- Stationary body of a robot joint. Datum z = 0 is the front face of its mounting flange, plus toward the output.
- Limb: 100 mm seat, 86 mm socket behind; six M3 cap screws on a 94 mm circle from 0°, heads below z = 0; nine more M3 screws there from 90°. Limb wires pass at 270°, 44.5 mm out.
- Front plate: 75.95 mm, back at z = −0.5.
- Gear ring: 57.96 mm nose, shoulder at z = −2.5. On 63.5 mm: ten M3 screws from 90°; 3 mm spring pins at 36, 108, 180, 216°, full diameter behind z = −1.2.
- Rotor: 78.6 mm, enters from the rear; air gap 0.35 mm.
- Rear cover: 79.05 mm spigot, seat z = −21.5; eight M1.6 screws on 82.4 mm from 22.5°.
- Lead clamp at 270°: 60° wedge, apex 20.2 mm out, z = −9 to −21.5; leads bend ahead of it.
- 75 N m peak; 75 W of heat to the limb.
- 1,000 a year.

The body must pass torque and heat from the gear ring to the limb, and let a strongly magnetic rotor in without harm. It is turned from 6061-T6 bar, milled, and anodised with the gear ring's seat left bare, so that no anodic layer stands in the way of the heat.

A 2 mm web joins the ring to the flange. At peak each spring pin carries 75 / (4 × 0.03175) = 591 N on 1.3 mm of web, or 152 MPa.

The motor's room is 82.4 mm across, which leaves a 1.8 mm wall. At the rear it narrows to 79.1 mm. That band holds the cover's threads and gives the rotor 0.25 mm per side, less than its air gap, so it guides the rotor past the stator.

The flange is 6.5 mm thick, with pockets 3.5 mm deep for the screw heads. The lead window opens to the rear, so the housing slides on over leads already in place. A milled bay ahead of it makes room for their bends.

CAD program (FreeCAD, mm):

```python
"""Housing."""

import math
import FreeCAD as App
import Part
from FreeCAD import Vector

FLANGE_D, FLANGE_T = 100, 6.5
SHELL_D, SEAM_Z = 86, -21.5
MOUTH_D, MOUTH_Z = 79.1, -15.5  # this band takes the cover's screws, and guides the rotor in with less play than its air gap
ROOM_D, WEB_Z = 82.4, -2.5  # the motor's room and its floor
BOLT_PCD = 94
NOTCHES, NOTCH_W, NOTCH_DEPTH, NOTCH_HOLE, NOTCH_CSK = 6, 6, 3.5, 3.2, 4
RIM_HOLES, RIM_START = 9, 90  # tapped M3
LEAD_HOLE_R, LEAD_HOLE_W, LEAD_HOLE_L, LEAD_HOLE_T = 44.5, 5, 6.3, 3.5
CHANNEL_L, CHANNEL_W, CHANNEL_CORNER = 13, 6.3, 2  # behind the oval hole, for the limb's own wires
LEAD_ANGLE = 270  # the leads leave at the back, inside the shell's outline, so the module seats in a plain 86 bore
WINDOW_APEX_R, WINDOW_ANGLE, WINDOW_Z = 20, 60, -8.9  # a wedge out of the shell, open to the rear, takes the lead clamp
BAY_R, BAY_W, BAY_SPAN, BAY_Z = 42.3, 6.4, 20, -4.5  # room for the leads' bends in front of it
SEAM, EDGE, LEAD_IN = 0.1, 0.2, 0.3  # chamfers: at seams, on free edges, and where pieces go together
PLATE_D = 76
PLATE_SEAT_Z = -0.5
PLATE_SCREWS, PLATE_PCD, PLATE_START = 10, 63.5, 90
COVER_SCREWS = 8
COVER_PCD = 82.4
COVER_START = 22.5
COVER_THREAD_L = 3.6
DRILL_POINT = 118
M3_MOUTH = 3.3  # the countersink of the open tapped holes
PITCH = {1.6: 0.35, 2: 0.4, 2.5: 0.45, 3: 0.5}
CLEARANCE = {1.6: 1.8, 2: 2.4, 2.5: 2.7, 3: 3.4}
RING_OD = 58
DOWEL_D = 3
DOWEL_ANGLES = (36, 108, 180, 216)
HOUSING_SECTION = [
    (RING_OD, PLATE_SEAT_Z, EDGE), (PLATE_D, PLATE_SEAT_Z), (PLATE_D, 0, SEAM), (FLANGE_D, 0, EDGE), (FLANGE_D, -FLANGE_T, EDGE),
    (SHELL_D, -FLANGE_T), (SHELL_D, SEAM_Z, SEAM), (MOUTH_D, SEAM_Z, LEAD_IN), (MOUTH_D, MOUTH_Z), (ROOM_D, MOUTH_Z), (ROOM_D, WEB_Z),
    (RING_OD, WEB_Z, LEAD_IN)]
UP, DOWN = Vector(0, 0, 1), Vector(0, 0, -1)


def polar(radius, angle, z=0):
    return Vector(radius * math.cos(math.radians(angle)), radius * math.sin(math.radians(angle)), z)


def spaced(count, start=0):
    return [start + 360 * k / count for k in range(count)]


def circle_of(pcd, angles, z=0):
    """Places on a pitch circle."""
    return [polar(pcd / 2, a, z) for a in angles]


def outline(section):
    """The corners of a half section in the XZ plane, with its chamfers cut."""
    corners, points = [Vector(c[0] / 2, 0, c[1]) for c in section], []
    for k, (corner, given) in enumerate(zip(corners, section)):
        if len(given) == 3:
            for other in (corners[k - 1], corners[(k + 1) % len(corners)]):
                points.append(corner + (other - corner).normalize() * given[2])
        else:
            points.append(corner)
    return points


def half_section(section):
    points = outline(section)
    return Part.Face(Part.makePolygon(points + points[:1]))


def slot(length, width, depth):
    """A slot along x, centred on the origin and going down; the length is between the centres of its ends."""
    x, r = length / 2, width / 2
    edges = [
        Part.LineSegment(Vector(-x, -r, 0), Vector(x, -r, 0)).toShape(),
        Part.Arc(Vector(x, -r, 0), Vector(x + r, 0, 0), Vector(x, r, 0)).toShape(),
        Part.LineSegment(Vector(x, r, 0), Vector(-x, r, 0)).toShape(),
        Part.Arc(Vector(-x, r, 0), Vector(-x - r, 0, 0), Vector(-x, -r, 0)).toShape()]
    return Part.Face(Part.Wire(edges)).extrude(Vector(0, 0, -depth))


def countersunk(place, hole_d, mouth_d, depth, angle):
    """The drill and the countersink of a hole going down from that place."""
    return [
        Part.makeCylinder(hole_d / 2, depth, place, DOWN),
        Part.makeCone(mouth_d / 2, 0, mouth_d / 2 / math.tan(math.radians(angle / 2)), place, DOWN)]


def wedge(apex):
    """The outline of the lead window, opening outward from that radius."""
    tip = polar(apex, LEAD_ANGLE, SEAM_Z)
    return Part.Face(Part.makePolygon([
        tip,
        tip + polar(SHELL_D / 2, LEAD_ANGLE - WINDOW_ANGLE / 2),
        tip + polar(SHELL_D / 2, LEAD_ANGLE + WINDOW_ANGLE / 2),
        tip]))


def arc_slot(radius, width, middle, span, z):
    """The outline of a slot along an arc about the z axis, with round ends."""
    start, end, r = middle - span / 2, middle + span / 2, width / 2
    edges = [
        Part.Arc(polar(radius + r, start, z), polar(radius + r, middle, z), polar(radius + r, end, z)).toShape(),
        Part.Arc(polar(radius + r, end, z), polar(radius, end, z) + polar(r, end + 90), polar(radius - r, end, z)).toShape(),
        Part.Arc(polar(radius - r, end, z), polar(radius - r, middle, z), polar(radius - r, start, z)).toShape(),
        Part.Arc(polar(radius - r, start, z), polar(radius, start, z) + polar(r, start - 90), polar(radius + r, start, z)).toShape()]
    return Part.Face(Part.Wire(edges))


housing = half_section(HOUSING_SECTION).revolve(Vector(0, 0, 0), UP, 360)

# pockets for the heads of the mounting bolts, open to the rim
notch = slot(NOTCH_W, NOTCH_W, NOTCH_DEPTH).translated(Vector(BOLT_PCD / 2 + NOTCH_W / 2, 0, 0))
housing = housing.cut([notch.rotated(Vector(0, 0, 0), UP, a) for a in spaced(NOTCHES)])

for place in circle_of(BOLT_PCD, spaced(NOTCHES), -NOTCH_DEPTH):
    housing = housing.cut(countersunk(place, NOTCH_HOLE, NOTCH_CSK, FLANGE_T, DRILL_POINT))
for place in circle_of(BOLT_PCD, spaced(RIM_HOLES, RIM_START)):
    housing = housing.cut(countersunk(place, 3, M3_MOUTH, FLANGE_T, 90))
housing = housing.cut([
    Part.makeCylinder(CLEARANCE[3] / 2, -WEB_Z, place, DOWN)
    for place in circle_of(PLATE_PCD, spaced(PLATE_SCREWS, PLATE_START))])
housing = housing.cut([
    Part.makeCylinder(DOWEL_D / 2, -WEB_Z, place, DOWN)
    for place in circle_of(PLATE_PCD, DOWEL_ANGLES)])

# the oval hole
lead_hole = slot(LEAD_HOLE_L - LEAD_HOLE_W, LEAD_HOLE_W, LEAD_HOLE_T + EDGE)
housing = housing.cut(lead_hole.translated(Vector(0, -LEAD_HOLE_R, 0)))

# the channel behind it
channel = Part.makeBox(
    CHANNEL_L, FLANGE_D / 2, CHANNEL_W,
    Vector(-CHANNEL_L / 2, -SHELL_D / 2 - FLANGE_D / 2, -LEAD_HOLE_T - CHANNEL_W))
channel = channel.makeFillet(CHANNEL_CORNER, [e for e in channel.Edges if abs(e.Length - FLANGE_D / 2) < 1e-6])
housing = housing.cut(channel).removeSplitter()

# the leads slide into this window as the housing goes on
housing = housing.cut(wedge(WINDOW_APEX_R).extrude(Vector(0, 0, WINDOW_Z - SEAM_Z)))

bay = arc_slot(BAY_R - BAY_W / 2, BAY_W, LEAD_ANGLE, BAY_SPAN, WINDOW_Z)
housing = housing.cut(bay.extrude(Vector(0, 0, BAY_Z - WINDOW_Z)))

for place in circle_of(COVER_PCD, spaced(COVER_SCREWS, COVER_START), SEAM_Z):
    housing = housing.cut(Part.makeCylinder(1.6 / 2, COVER_THREAD_L, place, UP))
    housing = housing.cut(Part.makeCylinder((1.6 - PITCH[1.6]) / 2, COVER_THREAD_L + 2 * PITCH[1.6], place, UP))

result = housing.removeSplitter()
Part.show(result)
```
